This part is the shank of a trial prosthetic leg and joins knee to ankle. At each end it fits over a spigot, 37.8 mm in diameter and 30 mm long, and stops on a shoulder of 40 mm diameter; the shoulders are 247 mm apart for the standard wearer, and less for shorter ones, so it must be easy to cut on the spot. The ankle end is joined for good, while the top 10 mm of the knee end lie in a split clamp of 40.06 mm bore that must hold it, yet let it turn or come off. It carries 800 N with 87 Nm of bending, in dry dusty yards, and should be light; ten a year.

Spigots and clamp ask for a tube of 40 mm with a 38 mm bore, so the question is whether 1 mm of wall will do. The section modulus is 1,165 mm³, and 87 Nm on it gives 75 MPa. Drawn 6061-T6 bears that about three times over and makes a tube of only some 80 g. It also cuts with a hand saw, which steel of that wall would make harder.

The bore leaves 0.1 mm all round on the spigots. At the ankle that is a fair gap for epoxy. At the knee the clamp has to close it, and a whole ring would resist, so the top has one slit, 3 mm wide and 22 mm long. It runs 12 mm past the clamp, so the wall can close evenly under it, and ends round to avoid a crack. It still stops within the length that the spigot supports.

After sawing and slitting, the standard tube is anodised against wear and sweat. For a shorter wearer it is cut on the spot at the knee end, as the other is bonded, and this takes the slit away. It is then slit afresh to the full 22 mm, from a 3 mm hole drilled 20.5 mm below the new end. The new edges stay bare, which aluminium stands in a dry yard.

CAD program (build123d, mm):

```python
"""Pylon. z = 0 is the top of the foot's sole; the tube stands on the ankle's shoulder at z = 89, with its knee end up."""

from build123d import *

AXLE_HEIGHT = 394  # lower knee axle above the top of the sole
PYLON_TOP = -58
PYLON_D, PYLON_WALL, COLLAR_TOP = 40, 1, 87.5  # as strong in bending as the usual 30 x 2 tube
PLUG_FLANGE_T = 1.5
TUBE_SLIT_W = 3
TUBE_SLIT_L = 22
PYLON_Z0 = COLLAR_TOP + PLUG_FLANGE_T
PYLON_L = AXLE_HEIGHT + PYLON_TOP - PYLON_Z0


def ring(bore_d, outside_d, height):
    with BuildPart() as part:
        with BuildSketch():
            Circle(outside_d / 2)
            Circle(bore_d / 2, mode=Mode.SUBTRACT)
        extrude(amount=height)
    return part.part


with BuildPart() as pylon:
    with Locations((0, 0, PYLON_Z0)):
        add(ring(PYLON_D - 2 * PYLON_WALL, PYLON_D, PYLON_L))
    with BuildSketch(Plane.YZ):  # slit under the clamp
        with Locations((0, PYLON_Z0 + PYLON_L)):
            SlotOverall(2 * TUBE_SLIT_L, TUBE_SLIT_W, rotation=90)
    extrude(amount=PYLON_D, mode=Mode.SUBTRACT)

result = pylon.part
```
